Upper half of a drone's folding front arm. x from the hinge axis, z from the joint with the lower pieces, mm.
- Turns on a 6.55 journal that ends at z 7.8. A 9.4 x 0.3 shim lies on the arm at z 5.8; the frame begins at z 6.35.
- Meets frame ribs (radius 4.1 to 9.2) 55° either side of the arm at the ends of its travel; 1.1 N m.
- Rotor axis x 106, lift 1.1 N. Blades sweep from z 29.8 up; a 5.1 neck comes down.
- The drive's carrier is screwed up against z 1.7 at (99.5, ±10.6). Its 7.7 bearing tube on the rotor axis ends at z 23.7 and must not tip.
- Motor 10 across at x 94.7, z 1.7 to 22.2, cooled by rotor wash.
- Lower pieces: 1.4 screws at x 28, 68, 79.5, 119.8. They hold the hinge's detent, a plunger and spring at x 3.7 to 22.5 with their top at z -0.35, and a lamp board at x 52 with its back at z -2.05; this half keeps both from rising.
- Four wires leave at the hinge.
- Lightest possible; 60,000 a year.

The arm is a downward-open shell, so one ABS moulding with 0.9 mm walls gives beam, motor tower and gear case, with every screw driven from below. The beam is 17 mm wide with a low spine.

The tower ends at z 26.7, 3 mm under the blades. Six slots of 1.8 mm run down from its top edge and let rotor wash in to the motor. The carrier's screws lie 6.5 mm inboard of the rotor axis, so lift would tip it. Three ribs, 120° apart, therefore hold the top of its tube with 0.04 mm of play, and the neck keeps clear of its 6.4 mm hole. Two more ribs stop the motor from rising.

At the hinge a collar gives the journal a 6.85 mm bore. A sector of 110°, 3 mm high, meets the frame's ribs. Behind it a slot lets the wires out. Bosses take the four lower screws, and two ribs bridge the gap where the lower pieces meet.

CAD program (CadQuery, mm):

```python
"""Front arm upper."""

import math
import cadquery as cq

WALL = 0.9  # the thinnest that ABS fills, for a take-off mass under 250 g
RIB = 0.9  # at its tip
DRAFT, RIB_DRAFT = 1.0, 0.6
SHUT = 3  # lean of an opening's edge where the mould's halves shut on each other
LEAD_IN = 0.3
COVE = WALL / 2
ROOT_COVE = 0.3
BLUNT = 25  # faces that turn by less need no radius
SMALL, SCREW, LARGE = 1.4, 1.7, 2.0  # thread-forming screws
PILOT = {SMALL: 1.1, SCREW: 1.35, LARGE: 1.6}
BOSS = {SMALL: 3, SCREW: 3.5, LARGE: 4}
POD_DROP = {"front": 9.3, "rear": 4.2}  # the pod's underside below the seam
ARM_LENGTH, ARM_WIDTH = 106, 17
ARM_TOP, ARM_ROOT_DEPTH, ARM_END_DEPTH, ARM_FLAT = 5.8, 6.3, 3.8, 13
ARM_CHAMFER = 1.4
SPINE_WIDTH, SPINE_HEIGHT, SPINE_FROM = 7, 0.5, 12
ARM_SCREWS = (28, 68)
WIRE_CLIPS = (52, 82.5)
COVER_FROM = 75
WIRE_SLOT, WIRE_LANE = 2.6, 4.4
JOURNAL_D = 6.6
PIVOT_PLAY = 0.25
STOP_SPAN = 110
STOP_IN = 5
STOP_OUT = 7.5
STOP_ABOVE = 3
PLUNGER_END = 12
SPRING_FITTED = 10.5
LAMP_X = WIRE_CLIPS[0]  # under the beam, well away from the gears
LENS_TOP = 2.2
LAMP_BOARD = (-8, 5.6, 6, 0.8)
CASE_IN, CASE_OUT, CASE_WIDTH, CASE_TOP = -11.5, 18, 29, 17.5
TOWER_IN = -22
TOWER_OUT = 8.6
TOWER_WIDTH = 18
TOWER_TOP = 36
SLOT_WIDTH, SLOT_BOTTOM, SIDE_SLOTS, END_SLOTS = 1.8, 21, (-16, -10.2), (-2.8, 2.8)
CASE_ROUND = 3
TOWER_ROUND = 3.2
TOWER_DRAFT, SLOTTED_TO = 0.7, -10.5  # the tower's wall is plain again beyond its slots
POD_SCREW = 13.8
COVER_SCREWS = (COVER_FROM + 4.5, ARM_LENGTH + POD_SCREW)
MOTOR_LENGTH = 20
PLATE_Z = 10
PLATE = 1
MOTOR_Z = PLATE_Z + PLATE
CARRIER_SCREWS = [(-6.5, side * 10.6) for side in (1, -1)]
BEARING_WIDTH = 2.5
TUBE_D = 7.7
BEARING_Z = (PLATE_Z, 30.5)
TUBE_TOP = BEARING_Z[1] + BEARING_WIDTH
TUBE_RIBS, TUBE_PLAY, TUBE_LEAD = (0, 120, -120), 0.04, 0.8  # the tower holds the tube's top snugly, from all sides
NECK_D = 5.2


def slope(degrees):
    return math.tan(math.radians(degrees))


def rect(x0, x1, y0, y1, r=0, r1=None):
    """Corners (x, y, radius) of a rectangle; r1 is the radius at x1 if it differs."""
    r1 = r if r1 is None else r1
    return [(x0, y0, r), (x1, y0, r1), (x1, y1, r1), (x0, y1, r)]


def outline(corners, z, inset=0.0):
    """The closed line at height z through rounded corners, anticlockwise, moved in by inset."""
    points = [cq.Vector(x, y, z) for x, y, _ in corners]
    ways = [(b - a).normalized() for a, b in zip(points, points[1:] + points[:1])]
    bends, edges = [], []
    for k, (point, (_, _, r)) in enumerate(zip(points, corners)):
        a, b = ways[k - 1], ways[k]
        half = math.atan2(a.cross(b).z, a.dot(b)) / 2
        inward = cq.Vector(-(a + b).y, (a + b).x, 0).normalized()
        corner = point + inward * (inset / math.cos(half))
        r = r and max(r - inset * math.copysign(1, half), 0.3)
        reach = r * math.tan(abs(half))
        bends.append((corner - a * reach, corner + inward * math.copysign(r / math.cos(half) - r, half), corner + b * reach))
    for bend, following in zip(bends, bends[1:] + bends[:1]):
        if (bend[0] - bend[2]).Length > 1e-6:
            edges.append(cq.Edge.makeThreePointArc(*bend))
        if (bend[2] - following[0]).Length > 1e-6:
            edges.append(cq.Edge.makeLine(bend[2], following[0]))
    return cq.Wire.assembleEdges(edges)


def inside(profile, wall):
    """A cup's profile (z, inset) from rim to floor, moved in by wall; it runs 1 past the rim."""
    if not wall:
        return profile
    way = math.copysign(1, profile[-1][0] - profile[0][0])
    leans = [math.atan2(b[1] - a[1], abs(b[0] - a[0])) for a, b in zip(profile, profile[1:])] + [math.pi / 2]
    moved = [(profile[0][0] - way, profile[0][1] + wall / math.cos(leans[0]) - math.tan(leans[0]))]
    for (z, inset), p, q in zip(profile[1:], leans, leans[1:]):
        mitre = wall / math.cos((q - p) / 2)
        moved.append((z - way * mitre * math.sin((p + q) / 2), inset + mitre * math.cos((p + q) / 2)))
    if (moved[-1][0] - moved[-2][0]) * way < 0.1:
        moved[-2:] = [(moved[-1][0], moved[-2][1])]
    return moved


def skin(corners, profile, wall=0.0):
    """A body on that plan with that profile, or the room inside its wall."""
    return cq.Solid.makeLoft([outline(corners, z, inset) for z, inset in inside(profile, wall)], True)


def cup(rim, floor, *edge, draft=DRAFT):
    """A drafted profile from rim to floor; edge: (short of the floor, inset) for each break of its rounded edge."""
    way = math.copysign(1, floor - rim)
    lean = (abs(floor - rim) - edge[0][0]) * slope(draft)
    return [(rim, 0), *((floor - way * short, lean + inset) for short, inset in edge)]


def dome(corners, rim, floor, radius, wall=0.0, draft=DRAFT):
    """A drafted cup on that plan with a rounded edge, or the room inside its wall."""
    body = skin(corners, cup(rim, floor, (0, 0), draft=draft), wall)
    return body.fillet(radius - wall, cq.Workplane(obj=body).edges(">Z" if floor > rim else "<Z").vals())


def rib(corners, tip, root, draft=RIB_DRAFT):
    """A rib or pocket with that plan at its tip, growing toward its root."""
    return skin(corners, [(tip, 0), (root, -abs(root - tip) * slope(draft))])


def post(x, y, tip, root, d, draft=RIB_DRAFT, lead=0.0):
    """A boss or cored hole, d across at its tip; lead chamfers the tip or, if negative, flares the root."""
    way, grown = math.copysign(1, root - tip), d / 2 + abs(root - tip) * slope(draft)
    start = [(d / 2 - lead, tip), (d / 2, tip + way * lead)] if lead > 0 else [(d / 2, tip)]
    end = [(grown, root + way * lead), (grown - lead, root)] if lead < 0 else [(grown, root)]
    section = cq.Workplane("XZ", origin=(x, y, 0)).polyline([(0, tip), *start, *end, (0, root)]).close()
    return section.revolve(360, (0, 0), (0, 1)).solids().val()


def pilot(x, y, mouth, bottom, screw):
    """The blind hole of a thread-forming screw, with its lead-in; a deep one is drafted."""
    depth = abs(mouth - bottom)
    draft = RIB_DRAFT if depth > 5 else 0
    return post(x, y, bottom, mouth, PILOT[screw] - 2 * (depth - 2 * screw) * slope(draft), draft, -0.2)


def u_slot(y, z, d, top, x0, x1, draft=DRAFT):
    """A round-bottomed slot along x, open upward."""
    flare = d / 2 + (top - z) * slope(draft)
    return (
        cq.Workplane("YZ", origin=(x0, 0, 0))
        .moveTo(y - d / 2, z)
        .threePointArc((y, z - d / 2), (y + d / 2, z))
        .lineTo(y + flare, top)
        .lineTo(y - flare, top)
        .close()
        .extrude(x1 - x0)
        .solids()
        .val()
    )


def sector(section, span):
    """A section (r, z), turned through span degrees, half to each side of +x."""
    turned = cq.Workplane("XZ").polyline(section).close().revolve(span, (0, 0), (0, 1))
    return turned.rotate((0, 0, 0), (0, 0, 1), -span / 2).solids().val()


def joined(first, *others):
    return first.fuse(*others).clean().Solids()[0]


def sharp_edges(part, way=-1):
    """The edges along which two faces of part meet in an inside corner or, with way 1, an outside one."""
    solid = part.Solids()[0]
    sides = {}
    for face in part.Faces():
        for edge in face.Edges():
            sides.setdefault(edge.hashCode(), []).append((face.normalAt(edge.positionAt(0.5)), edge))
    found = []
    for pair in sides.values():
        if len(pair) != 2:
            continue
        (a, edge), (b, _) = pair
        if math.degrees(a.getAngle(b)) > BLUNT:
            # out from one face and back from the other lies material only at an inside corner
            beside = edge.positionAt(0.5) + (a - b).normalized() * 0.01
            if solid.isInside(beside) == (way < 0):
                found.append(edge)
    return found


def roots(part, before, added):
    """The inside corners in which the features added last meet the moulding."""
    old = [edge for shape in (before, *added) for edge in shape.Edges()]
    new = {edge.hashCode() for edge in cq.Compound.makeCompound(part.Edges()).cut(*old).Edges()}
    return [edge for edge in sharp_edges(part) if edge.hashCode() in new]


def coved(ribs):
    """Ribs and bosses that run into each other, with a radius in the upright corners between them."""
    return ribs.fillet(COVE, [edge for edge in sharp_edges(ribs) if abs((edge.endPoint() - edge.startPoint()).z) > 4])


def rounded(room, rim, radius=COVE):
    """A room with its edges rounded, but for those of its open end (rim: 1 above, -1 below): they are the inside corners of the walls round it."""
    end = {edge.hashCode() for edge in cq.Workplane(obj=room).edges(">Z" if rim > 0 else "<Z").vals()}
    return room.fillet(radius, [edge for edge in sharp_edges(room, 1) if edge.hashCode() not in end])


def pod_plan(inner, outer, width, corner):
    return rect(ARM_LENGTH + inner, ARM_LENGTH + outer, -width / 2, width / 2, corner, width / 2)


CASE_PLAN = pod_plan(CASE_IN, CASE_OUT, CASE_WIDTH, 3.5)
TOWER_PLAN = pod_plan(TOWER_IN, TOWER_OUT, TOWER_WIDTH, 4)
BEAM_TAPER = (ARM_ROOT_DEPTH - ARM_END_DEPTH) / (ARM_LENGTH + TOWER_IN + 7 - ARM_FLAT)
LAMP_Z = BEAM_TAPER * (LAMP_X - ARM_FLAT) - ARM_ROOT_DEPTH


def beam_plan(end):
    return rect(-ARM_WIDTH / 2, end, -ARM_WIDTH / 2, ARM_WIDTH / 2, ARM_WIDTH / 2, 0)


def upper_beam(wall):
    """The beam above the seam and its spine, or the rooms inside them."""
    side = SPINE_WIDTH / 2 + 0.5 - 0.4 * wall
    return (skin(beam_plan(ARM_LENGTH + TOWER_IN + 7), cup(0, ARM_TOP, (ARM_CHAMFER, 0), (0, ARM_CHAMFER)), wall),
            skin(rect(SPINE_FROM + 0.4 * wall, ARM_LENGTH + TOWER_IN + 4, -side, side, 2, 0), [(ARM_TOP - 0.2 - wall, 0), (ARM_TOP + SPINE_HEIGHT - wall, 0.7)]))


def arm_upper_body(level, wall=0.0):
    """Beam with its spine, tower and gear case above the seam, or what lies so far inside their skin."""
    drop = POD_DROP[level]
    return joined(*upper_beam(wall), dome(TOWER_PLAN, 0, TOWER_TOP - drop, TOWER_ROUND, wall, TOWER_DRAFT), dome(CASE_PLAN, 0, CASE_TOP - drop, CASE_ROUND, wall))


def tower_room(level):
    """Behind the cooling slots the wall leans in, for cavity and core shut there."""
    knee, top = (z - POD_DROP[level] for z in (SLOT_BOTTOM - 0.5, TOWER_TOP))
    draft = knee * slope(TOWER_DRAFT)
    slotted = skin([(x, y, r * (x < ARM_LENGTH + SLOTTED_TO)) for x, y, r in pod_plan(TOWER_IN, -1, TOWER_WIDTH, 4)], [(0, 0), (knee, draft), (top, draft + (top - knee) * slope(SHUT))], WALL)
    slotted = slotted.fillet(TOWER_ROUND - WALL, cq.Workplane(obj=slotted).edges(">Z").edges("not >X").vals())
    return joined(slotted, dome(pod_plan(SLOTTED_TO, TOWER_OUT, TOWER_WIDTH, 4), 0, top, TOWER_ROUND, WALL, TOWER_DRAFT))


def arm_upper_room(level):
    return rounded(joined(*upper_beam(WALL), tower_room(level), dome(CASE_PLAN, 0, CASE_TOP - POD_DROP[level], CASE_ROUND, WALL)), -1)


def cooling_slots(level):
    """Round-ended slots that run down the tower from its top edge."""
    bottom, top, deep = SLOT_BOTTOM - POD_DROP[level], TOWER_TOP - POD_DROP[level] + 1, 2.3
    slot = u_slot(0, bottom + SLOT_WIDTH / 2, SLOT_WIDTH, top + 1, -3, 3).intersect(rib(rect(-0.4, deep, -3, 3), bottom - 1, top)).clean().Solids()[0]
    places = [(x, -s * TOWER_WIDTH / 2, s * 90) for x in SIDE_SLOTS for s in (1, -1)] + [(TOWER_IN, y, 0) for y in END_SLOTS]
    return [slot.rotate(cq.Vector(0, 0, 0), cq.Vector(0, 0, 1), turn).translate(cq.Vector(ARM_LENGTH + x, y, 0)) for x, y, turn in places]


def root_slot():
    """The slot through which the wires leave the arm's root."""
    return rib(rect(-ARM_WIDTH / 2 - 1, -4, -ARM_WIDTH / 2 - 1, ARM_WIDTH / 2 + 1), WIRE_SLOT, -1, SHUT)


def stop_sector(face, height):
    """It stands on that face of the arm's root."""
    way = math.copysign(1, face)
    return sector([(r, face + way * z) for r, z in ((STOP_IN, -0.2), (STOP_OUT, -0.2), (STOP_OUT, height - 0.6), (STOP_OUT - 0.6, height), (STOP_IN, height))], STOP_SPAN)


def end_boss(d, tip, root):
    """The boss of the screw at the pod's end, and its web to the wall."""
    return joined(post(COVER_SCREWS[1], 0, tip, root, d), rib(rect(COVER_SCREWS[1], ARM_LENGTH + CASE_OUT + 1, -0.7, 0.7), tip, root))


def wire_clip(x):
    """A rib across the beam that grips the motor's wires."""
    lanes = [rounded(rib(rect(x - 2, x + 2, s * WIRE_LANE - 0.85, s * WIRE_LANE + 0.85), 3.1, -1), -1) for s in (1, -1)]
    return rib(rect(x - RIB / 2, x + RIB / 2, -9, 9), 0.5, ARM_TOP + SPINE_HEIGHT).cut(*lanes).Solids()[0]


def joint_bridge():
    """Two ribs that bridge the cover's joint, with the bosses on each side of it and the last wire clip."""
    top = ARM_TOP + SPINE_HEIGHT
    ribs = [rib(rect(ARM_SCREWS[1] - 0.8, ARM_LENGTH + TOWER_IN + 0.8, *sorted((s * 1.1, s * (1.1 + RIB))), 0.4), 0, top) for s in (1, -1)]
    return coved(joined(*(post(x, 0, 0, top, BOSS[SMALL]) for x in (ARM_SCREWS[1], COVER_SCREWS[0])), *ribs, wire_clip(WIRE_CLIPS[1])))


def tube_rib(level):
    """A rib in the tower that bears on the carrier's bearing tube, with a lead-in at its tip."""
    tip = TUBE_TOP - POD_DROP[level] - 2
    return rib(rect(TUBE_D / 2 + TUBE_PLAY, 10, -RIB / 2, RIB / 2), tip, TOWER_TOP, 0.5).cut(post(0, 0, tip + TUBE_LEAD, tip, TUBE_D, 35)).clean().Solids()[0]


def make_arm_upper(level):
    drop, top = POD_DROP[level], ARM_TOP + SPINE_HEIGHT
    ceiling = CASE_TOP - drop - WALL
    body = arm_upper_body(level)
    body = body.fillet(COVE, sharp_edges(body)).clean()
    body = body.cut(arm_upper_room(level), root_slot(), *cooling_slots(level)).clean()

    bosses = [post(ARM_SCREWS[0], 0, 0, top, BOSS[SMALL]), coved(end_boss(BOSS[SMALL], 0, CASE_TOP)), wire_clip(WIRE_CLIPS[0]), joint_bridge()]
    for x, y in CARRIER_SCREWS:
        bosses += [post(ARM_LENGTH + x, y, MOTOR_Z - drop, CASE_TOP - drop, BOSS[SMALL])]
    bosses += [post(0, 0, ARM_TOP - 2.4, ARM_TOP, JOURNAL_D + 2.4), rib(rect(5.6, PLUNGER_END + SPRING_FITTED - 2, -RIB / 2, RIB / 2), -0.1, top)]  # collar, and rib over the detent
    bosses += [tube_rib(level).rotate(cq.Vector(0, 0, 0), cq.Vector(0, 0, 1), turn).translate(cq.Vector(ARM_LENGTH, 0, 0)) for turn in TUBE_RIBS]
    middle = ARM_LENGTH + sum(SIDE_SLOTS) / 2  # between the slots, two ribs hold the motor down
    bosses += [rib(rect(middle - RIB / 2, middle + RIB / 2, *sorted((s * 3.8, s * 10))), MOTOR_Z + MOTOR_LENGTH + 0.5 - drop, TOWER_TOP) for s in (1, -1)]
    core = arm_upper_body(level, WALL / 2)
    bosses = [solid for b in bosses for solid in b.intersect(core).clean().Solids()]
    arm = body.fuse(*bosses).clean()
    arm = arm.fillet(ROOT_COVE, roots(arm, body, bosses)).clean()

    body = arm.fuse(rib(rect(LAMP_X - RIB / 2, LAMP_X + RIB / 2, -1.2, 1.2), LAMP_Z + LENS_TOP + LAMP_BOARD[3] + 0.1, 1)).clean()  # it backs the lamp
    stop = stop_sector(ARM_TOP, STOP_ABOVE)
    arm = body.fuse(stop).clean()
    pivot = cq.Vertex.makeVertex(0, 0, ARM_TOP)
    arm = arm.fillet(ROOT_COVE, [edge for edge in roots(arm, body, [stop]) if edge.distance(pivot) > STOP_IN + ROOT_COVE or edge.geomType() == "LINE"]).clean()  # the shim's seat stays flat

    holes = [post(0, 0, ARM_TOP, ARM_TOP - 2.4, JOURNAL_D + PIVOT_PLAY, 0, -LEAD_IN)]
    holes += [cq.Solid.makeCylinder(NECK_D / 2 + 0.6, WALL + 0.1, cq.Vector(ARM_LENGTH, 0, TOWER_TOP - drop), cq.Vector(0, 0, -1))]
    holes += [pilot(x, 0, 0, top - WALL - 0.1, SMALL) for x in (*ARM_SCREWS, COVER_SCREWS[0])] + [pilot(COVER_SCREWS[1], 0, 0, 6, SMALL)]
    holes += [pilot(ARM_LENGTH + x, y, MOTOR_Z - drop, ceiling, SMALL) for x, y in CARRIER_SCREWS]
    return arm.cut(*holes).clean()


result = cq.Workplane(obj=make_arm_upper("front"))
```
